A 6 mm zinc-plated steel rod runs from the key of a tool cabinet to its back, where a crank on the rod works the drawer lock. Just ahead of the crank the rod needs a support, in which it makes a quarter turn a few times a day and which takes up to 150 N across the rod when someone forces the key. The only thing to fix it to is a hanging lip of 0.8 mm stainless sheet, square to the rod: its lower edge is 5 mm above the rod's axis, and the flange it hangs from is 23 mm above it. The support can be threaded over the rod's straight front end before the rod goes in. It is dry and hidden there, and 2,000 are needed each year.

For a slow quarter turn, a hole in a plate is bearing enough. The plate is stainless 430, 1.5 mm thick, laser cut and tumbled so the hole's edge doesn't scrape the zinc. At 150 N the pressure is 150 / (6 × 1.5) = 17 MPa.

The hole is 6.3 mm, which leaves 0.3 mm of play for the plated rod. It is closed all round, as the plate can be threaded on from the straight end, so it holds the rod against a push in any direction.

Two 4 mm blind rivets hold it to the lip, which needs access from one side only. Their 4.2 mm holes are 13 mm above the rod's axis, 8 mm from the lip's edge, and 30 mm apart so the plate can't tilt.

That makes a plate of 48 x 32 mm. Its top is 21 mm above the axis, 2 mm clear of the flange.

The model, in FreeCAD:

```python
"""Rod bearing."""

import FreeCAD as App
import Part
from FreeCAD import Vector

FLOOR_T = 1.5
GAP = 3  # round door and drawer fronts
CASTOR_H, SILL, RAIL, UNIT = 170, 30, 48, 81
Z_FLOOR = CASTOR_H + SILL
Z_RAIL = Z_FLOOR + 8 * UNIT + GAP
Z_TOP = Z_RAIL + RAIL
RIVET_HOLE = 4.2
Z_LOCK = Z_TOP - RAIL / 2
BEARING_W, BEARING_H, BEARING_R, BEARING_EDGE, BEARING_HOLE = 48, 32, 3, 8, 6.3
BEARING_RIVETS, Z_BEARING_RIVET = (-15, 15), Z_TOP - 11

y_rivet = Z_BEARING_RIVET - Z_LOCK

plate = Part.makeBox(
    BEARING_W,
    BEARING_H,
    FLOOR_T,
    Vector(-BEARING_W / 2, y_rivet + BEARING_EDGE - BEARING_H, 0),
)
upright = [e for e in plate.Edges if e.BoundBox.ZLength > FLOOR_T / 2]
plate = plate.makeFillet(BEARING_R, upright)

holes = [Part.makeCylinder(BEARING_HOLE / 2, FLOOR_T + 2, Vector(0, 0, -1))]
for x in BEARING_RIVETS:
    holes.append(Part.makeCylinder(RIVET_HOLE / 2, FLOOR_T + 2, Vector(x, y_rivet, -1)))
plate = plate.cut(holes)

result = plate
Part.show(result)
```
